A robot's wrist swings on an aluminium trunnion, and a rubber lip seal keeps carton dust out of the bearing there. The lip would wear a groove in bare aluminium, so it needs a track of its own.

- Trunnion: diameter 50.01 mm, with a shoulder at 0.
- A ball bearing's inner ring, 50 mm bore, begins 11 mm from that shoulder.
- Seal: 60 × 80 × 8 mm; its lip runs about 4 mm from the shoulder. It is pushed on from the bearing's side.
- Motion: ±125° at up to 250°/s.
- The track must stay put without any fastener.
- 300 a year.

A separate steel ring gives the lip a hard surface on a soft trunnion. It is turned from 100Cr6 tube, hardened to 60 HRC, and plunge ground on the track and in the bore, so that no spiral marks pump dust or grease under the lip.

The bore is 49.98 mm. That is 0.03 mm of interference, which holds the ring by itself. At 11 mm long it fills the space between shoulder and bearing, so it can't wander either.

The outside is 60 mm, a wall of 5 mm. The last 4.5 mm toward the bearing taper to 56 mm, and the seal's lip opens over this ramp instead of catching an edge. The lip runs on the full diameter, 2 mm before the ramp begins.

The model, in FreeCAD:

```python
"""Seal ring."""

import FreeCAD as App
import Part
from FreeCAD import Vector

TIGHT = 0.01  # a bearing's inner ring is pressed on its shaft
PRESS = 0.03  # the interference of a ground ring or pin
LEAD_IN = 0.5
BEARING_BORE = 50  # 6010
WRIST_SEAL_BORE = 60
SEAL_RAMP = (56, 4.5)  # DIN 3760: the diameter at which a shaft enters the lip, and the cone's length
BARREL_NEAR = 48
TRUNNION_STEP = 61


def spun(outline):
    """A solid of revolution from its half section: (diameter, level)."""
    points = [Vector(d / 2, 0, level) for d, level in outline]
    half = Part.Face(Part.makePolygon(points + points[:1]))
    return half.revolve(Vector(0, 0, 0), Vector(0, 0, 1), 360)


SEAL_RING_SEAT = BARREL_NEAR + 2

end = TRUNNION_STEP - SEAL_RING_SEAT
tip, length = SEAL_RAMP
bore = BEARING_BORE + TIGHT - PRESS

# the dust seal's hard track
outside = [(WRIST_SEAL_BORE - 2 * LEAD_IN, 0), (WRIST_SEAL_BORE, LEAD_IN), (WRIST_SEAL_BORE, end - length), (tip, end)]
inside = [(bore + 2 * LEAD_IN, 0), (bore, LEAD_IN), (bore, end - LEAD_IN), (bore + 2 * LEAD_IN, end)]

ring = spun(outside + inside[::-1])

result = ring
Part.show(result)
```
